A small gearmotor sits on top of a door's hub in a delivery robot and turns it through a 6 mm shaft. This part keeps the motor's case from turning, but must let it follow the hub's small errors in height and tilt, so that the shaft isn't forced. Take the shaft as datum. The motor's underside has M3 threads at x ±9, y 9 and y -24. The deck below has two 4.5 mm holes at x ±8, y -80, reached only from below. A clutch limits the torque to 1.9 N m. The motor weighs 170 g. Indoor use; 1,200 a year.

Stiff against turning and soft up and down: a thin flat strip is both. It is laser-cut from 1 mm steel, 32 mm wide and 104 mm long, and zinc plated.

The torque becomes 1.9 / 0.08 = 24 N at the deck's holes. In its own plane the strip sees 1.3 N m at the motor's rear screws, about 10 MPa. Upward, its free 56 mm, held level at both ends, gives roughly 37 N per millimetre, so a hub 0.3 mm off costs about 11 N. At 2 mm thickness that would be eight times as much.

The deck's holes are reached only from below, so the strip carries two pressed-in M4 nuts, in 5.4 mm holes. They also hold it clear of the deck, which gives it room to flex. A 12 mm hole leaves the shaft free.

CAD program (CadQuery, mm):

```python
"""Motor plate."""

import cadquery as cq

motor_plate_t = 1
motor_plate_holes = [(-8, -80), (8, -80)]
motor_holes = [(x, y) for x in (-9, 9) for y in (9, -24)]


def make_motor_plate():
    """The door motor's torque arm: it stands on its two clinch nuts, and is thin, so that the motor follows the hub. The screws into those nuts come from below, through the deck."""
    return (
        cq.Workplane("XY")
        .center(0, 15 - 104 / 2)
        .rect(32, 104)
        .extrude(motor_plate_t)
        .edges("|Z")
        .fillet(3)
        .cut(cq.Workplane("XY").circle(12 / 2).extrude(motor_plate_t))
        .cut(cq.Workplane("XY").pushPoints(motor_holes).circle(3.4 / 2).extrude(motor_plate_t))
        .cut(cq.Workplane("XY").pushPoints(motor_plate_holes).circle(5.4 / 2).extrude(motor_plate_t))  # clinch nuts
    )


result = make_motor_plate()
```
